The front cover of a bath's control head carries display and keypad. Positions are on its flat face: x from the middle, y up, depth behind the face.

- Keypad film: 0.25 mm thick, 158 mm wide, from y -1 to 105, glued on flush.
- Display pane: 71 x 28 x 1 mm at (0, 80), under the film; visible area 65 x 22 mm.
- Keys (width x height): 14 x 14 at (-60, 80); 10 x 11 at (57, 86) and (57, 71.5); 11 x 11 at (57, 54); five 18 x 11 at y 39, 28.5 apart about the middle.
- Circuit board: front at depth 13.25; M3 fixings at x ±43, y 53 and 90.
- Sheet-metal chassis, which carries cover and board on four 18 mm pillars at these fixings: 104 mm wide inside the cover, front at depth 32.9. Its floor runs back from y -17 there, and the cover's floor must clear it.
- The hood behind meets it along a seam through y 113, 33 and -18 at depths 14, 14 and 45. The head is 180 mm wide at its foot, 170 at the shoulders.
- Key force 8 N; flame-retardant; wiped with alcohol.
- 2,500 a year.

A visible, curved cover with many openings is a job for injection moulding. PC-ABS of V0 grade gives the flame rating and a tough wall, 2.5 mm thick outside the recesses. The part draws square to its face and parts along the seam, so openings and bosses need no slides.

The face has a recess as deep as the film, with 0.3 mm of play round its edge, so the film lies flush and its edge is protected. Below that, a 71.5 x 28.5 mm pocket takes the pane. The 65 x 22 mm window leaves a ledge a little over 3 mm wide to glue it to.

Each key has an opening 1 mm larger all round, so the film can flex into it without touching the edge.

Four bosses, 8.3 mm in diameter at the root, reach back to 13.25 mm and set the board's distance from the keys. Their 4 mm holes take M3 inserts. Below the face a chin slopes back to the deeper part of the seam, and the face's edges are rounded to 3.5 mm.

The model, in CadQuery:

```python
"""Bezel. In the frame of its face."""

from math import cos, radians, sin
import cadquery as cq

DECK_Z = 500
STOP_T = 1
PLATE_Z = DECK_Z + STOP_T
WALL, TRAY_POST_L = 2.5, 16
HEAD_Z = PLATE_Z + TRAY_POST_L
SHOULDER_Z = 641
CROWN_Z = 651
HEAD_W = 180
SHOULDER_W = 170
SHOULDER_R = 6
FLOOR_Z = HEAD_Z + WALL
SEAM = [(184, HEAD_Z), (209, 571), (200, CROWN_Z)]
FACE_LEAN = 6.5
FACE = cq.Plane(origin=(227, 0, 540), xDir=(0, 1, 0), normal=(cos(radians(FACE_LEAN)), 0, sin(radians(FACE_LEAN))))
WINDOW, WINDOW_AT, LENS, LENS_T, OVERLAY_T = (65, 22), (0, 80), (71, 28), 1, 0.254  # 10 mil film
KEYS = [((-60, 80), 14, 14), ((57, 86), 10, 11), ((57, 71.5), 10, 11), ((57, 54), 11, 11), *[((28.5 * k, 39), 18, 11) for k in range(-2, 3)]]
KEY_EMBOSS = 0.4
SWITCH_H = 13
KEY_GAP = 0.4
CONTROL_DEPTH = OVERLAY_T - KEY_EMBOSS + KEY_GAP + SWITCH_H
CONTROL_HOLES = [(u, v) for u in (-43, 43) for v in (53, 90)]


def window(size, at, reach, r=1):
    return cq.Workplane(origin=(*at, 0)).box(*size, 2 * reach).edges("|Z").fillet(r)


def key_window(size, at, reach):
    """A slot, or a circle if the size is square."""
    plane = cq.Workplane(origin=(*at, 0))
    if size[0] == size[1]:
        outline = plane.circle(size[0] / 2)
    else:
        outline = plane.slot2D(max(size), min(size), 90 if size[1] > size[0] else 0)
    return outline.extrude(reach, both=True)


def head_section(x, inset=0, narrower=0, raised=0):
    low, high = HEAD_W / 2 - inset - narrower, SHOULDER_W / 2 - inset - narrower
    bottom, shoulder = HEAD_Z + inset + raised, SHOULDER_Z - 0.8 * inset
    return (
        cq.Sketch()
        .segment((-high, shoulder), (-low, bottom))
        .segment((low, bottom))
        .segment((high, shoulder))
        .arc((high, shoulder), (0, CROWN_Z - inset), (-high, shoulder))
        .assemble()
        .vertices(">Y")
        .fillet(SHOULDER_R - inset)
        .moved(cq.Location((0, 0, x)))
    )


def behind_seam():
    (x0, z0), knee, (x1, z1) = SEAM
    return (
        cq.Workplane("XZ")
        .polyline([(-100, z0 - 100), (x0, z0 - 100), (x0, z0), knee, (2 * x1 - knee[0], 2 * z1 - knee[1]), (-100, z1 + 100)])
        .close()
        .extrude(HEAD_W, both=True)
    )


CHIN_LEAN, FACE_R = 25, 3.5
SMILE = (92, 28, -4)  # the face's lower edge: half width, height at the ends and in the middle


def bezel_body(inset=0):
    half, ends, middle = SMILE[0], SMILE[1] + inset / 3, SMILE[2] + inset / 3
    outline = (
        cq.Workplane(FACE)
        .workplane(offset=-inset)
        .moveTo(-half, ends)
        .threePointArc((0, middle), (half, ends))
        .lineTo(half, 250)
        .lineTo(-half, 250)
        .close()
        .val()
    )
    chin_dir = cq.Vector(-sin(radians(CHIN_LEAN)), 0, -cos(radians(CHIN_LEAN)))
    return (
        cq.Workplane("YZ")
        .placeSketch(head_section(SEAM[0][0] - 1, inset), head_section(FACE.origin.x + 3, inset, 0.7, 6.2))
        .loft(ruled=True)
        .intersect(cq.Workplane(obj=cq.Solid.extrudeLinear(outline, [], chin_dir * 120)))
        .faces(cq.selectors.ParallelDirSelector(FACE.zDir))
        .edges()
        .fillet(FACE_R - inset)
    )


def overlay_blank(grow):
    return (
        cq.Workplane()
        .moveTo(-79, 24)
        .threePointArc((0, -1), (79, 24))
        .lineTo(77, 96)
        .threePointArc((0, 105), (-77, 96))
        .close()
        .offset2D(grow)
        .extrude(-OVERLAY_T)
    )


# room for the chassis
chassis_room = (
    cq.Workplane(origin=(0, 0, FLOOR_Z - 5))
    .polyline([(180, -53.5), (197, -53), (197, 53), (180, 53.5)])
    .close()
    .extrude(10, both=True)
)
shell = bezel_body().cut(bezel_body(WALL)).cut(behind_seam()).cut(chassis_room)

controls = cq.Workplane(origin=(0, 0, -WALL)).pushPoints(CONTROL_HOLES)
part = (
    cq.Workplane(obj=shell.val().moved(FACE.location.inverse))
    .union(controls.circle(8.3 / 2).extrude(WALL - CONTROL_DEPTH, combine=False, taper=1))
    .cut(
        cq.Workplane(origin=(0, 0, -WALL))
        .pushPoints(CONTROL_HOLES)
        .circle(4 / 2)
        .extrude(-CONTROL_DEPTH)
    )
    .cut(overlay_blank(0.3))
    .cut(window((LENS[0] + 0.5, LENS[1] + 0.5), WINDOW_AT, OVERLAY_T + LENS_T))
    .cut(window(WINDOW, WINDOW_AT, 3))
)
for at, w, h in KEYS:
    part = part.cut(key_window((w + 2, h + 2), at, 3))

result = part
```
